The impeller of a small water pump is open below. It needs a cover there, so that water enters only at the centre and leaves at the rim.

Datum is the impeller's axis and the flat lower edges of its vanes. The impeller is glass-filled polypropylene, with a Ø57 disc and six vanes. Four are radial and reach inward to 14 mm radius. The other two are straight paddles, 18 mm off the axis, that run out past the rim to 35 mm radius. Six pegs, Ø1.5 and 1.6 mm long, point down from the vanes on a 23.5 mm radius, at 5°, 65°, 130°, 185°, 245° and 310°. The pump's floor is 3.3 mm below the vanes, and water comes up through a Ø32 hole in it.

The assembly turns at 1,280 rpm in either direction, in chlorinated water with sand. The joint is permanent. Quantity is 50,000 a year.

A permanent joint to glass-filled polypropylene is simplest as a weld, and that wants the same material on both sides. So this is a flat moulded ring in PP-GF30.

The outside is Ø57, level with the impeller's rim. The eye is Ø36, which clears the Ø32 inlet by 2 mm all round, so the ring's edge doesn't stand in the stream.

Thickness has to share 3.3 mm with the running gap. At 1.8 mm the ring leaves 1.5 mm over the floor, room for sand to pass. It also swallows the 1.6 mm pegs, whose ends stay 0.2 mm inside and can't rub. Six Ø1.6 holes fit the pegs and centre the ring for welding. Their spacing is uneven, so the ring fits with one face up only, in either of two positions half a turn apart. Both faces are plain, and the ring lies in one half of the mould.

CAD program (build123d, mm):

```python
"""Impeller ring. Its lower face is at z = 0, and the vanes' lower edges lie on its upper face, at z = 1.8."""

import functools
import math
from build123d import *

IMPELLER_D = 57
VANE_ANGLES = (5, 65, 185, 245)
PADDLE_Y = -18
IMPELLER_RING_T = 1.8
IMPELLER_EYE_D = 36
CUT = Mode.SUBTRACT


def polar(r, angle):
    return r * math.cos(math.radians(angle)), r * math.sin(math.radians(angle))


VANE_PEG_R, VANE_PEG_D = 23.5, 1.5
VANE_PEGS = [polar(VANE_PEG_R, a) for a in VANE_ANGLES] + [(way * math.sqrt(VANE_PEG_R ** 2 - PADDLE_Y ** 2), way * PADDLE_Y) for way in (1, -1)]


@functools.cache
def make_impeller_ring():
    with BuildPart() as ring:
        with BuildSketch():
            Circle(IMPELLER_D / 2)
            Circle(IMPELLER_EYE_D / 2, mode=CUT)
            with Locations(*VANE_PEGS):
                Circle(VANE_PEG_D / 2 + 0.05, mode=CUT)
        extrude(amount=IMPELLER_RING_T)
    return ring.part


result = make_impeller_ring()
```
